- Joins the slim nose of a pen-shaped hardness tester to its guide tube. The user takes it off by hand to clean the bore, and the nose must come away with it.
- Datum: the guide tube's front end face.
- Nose: flange 8 mm across, from 0 to 1 mm ahead, to be clamped against the datum; shank 5.99 mm, from 1 to 8 mm ahead; then a 4.2 mm tube with its tip 56.7 mm ahead.
- Guide tube: pilot 8.18 mm, from 0 to 2.4 mm behind; M9 x 0.5 thread to 5.9 mm behind; 9.5 mm shoulder at 7 mm behind.
- Housing: starts 3.2 mm behind, with a 12.4 mm mouth round the tube.
- Load: 20 N at the nose's tip, along or across.
- Shop dust, no oil.
- 3,000 a year.

Nose and tube must share one axis, so the 6 mm and 8.2 mm bores are turned in one chucking, in free-cutting 303. The floor between them draws the nose's flange onto the tube's end. The collar ends 0.2 mm short of the tube's shoulder, so the thread clamps the flange and nothing else.

Two M3 set screws, a quarter turn apart and 5 mm from the front, grip the nose's shank and keep it in the collar when that comes off. The wall there is 3.75 mm, enough to sink the 3 mm screws below the skin.

The grip is 13.5 mm across and 10.5 mm long, with its front edge chamfered and rounded. It stops 0.7 mm before the housing. A 12 mm spigot carries the thread on into the housing's mouth with 0.2 mm clear all round.

The part in build123d (millimetres):

```python
"""Collar. Z = 0 is its front face and Z runs back toward the housing; the guide tube's front end lies at Z = 8."""

from build123d import *

COLLAR_THREAD = (9, 0.5)
SET_THREAD = (3, 0.5)
EDGE = 0.3
COLLAR_D, COLLAR_L, COLLAR_CHAMFER = 13.5, 10.5, 2
SET_AT = 5
SET_SINK = 3.8
SET_ANGLES = (0, -90)
SEAT_D = 6
SEAT_L = 7
REGISTER_D = 8.2
REGISTER_L = 2.5
SPIGOT_D, SPIGOT_L, COLLAR_TAP_L = 12, 4.3, 4.5
COLLAR_ALL = COLLAR_L + SPIGOT_L


def barrel(d, z0, z1, mode=Mode.ADD):
    with Locations((0, 0, (z0 + z1) / 2)):
        Cylinder(d / 2, abs(z1 - z0), mode=mode)


def bore(d, z0, z1):
    barrel(d, z0, z1, Mode.SUBTRACT)


def rims(d, *heights):
    """The round edges of that diameter at those heights."""
    return [e for e in edges().filter_by(GeomType.CIRCLE)
            if abs(2 * e.radius - d) < 1e-3 and any(abs(e.arc_center.Z - z) < 1e-3 for z in heights)]


def core_d(thread):
    return thread[0] - thread[1]


with BuildPart() as collar:
    barrel(COLLAR_D, 0, COLLAR_L)
    barrel(SPIGOT_D, COLLAR_L, COLLAR_ALL)
    chamfer(rims(COLLAR_D, 0), COLLAR_CHAMFER)
    chamfer(rims(COLLAR_D, COLLAR_L) + rims(SPIGOT_D, COLLAR_ALL), EDGE)
    fillet(rims(COLLAR_D, COLLAR_CHAMFER), COLLAR_CHAMFER)
    bore(SEAT_D, 0, SEAT_L)
    bore(REGISTER_D, SEAT_L, COLLAR_ALL)
    chamfer(rims(SEAT_D, SEAT_L), EDGE / 2)
    bore(core_d(COLLAR_THREAD), SEAT_L + REGISTER_L, COLLAR_ALL)
    bore(COLLAR_THREAD[0], COLLAR_ALL - COLLAR_TAP_L, COLLAR_ALL)
    with Locations([Rot(Z=a) * Pos(COLLAR_D / 2, 0, SET_AT) * Rot(Y=90) for a in SET_ANGLES]):
        CounterSinkHole(SET_THREAD[0] / 2, SET_SINK / 2, (COLLAR_D - core_d(SET_THREAD)) / 2, 90)

result = collar.part
```
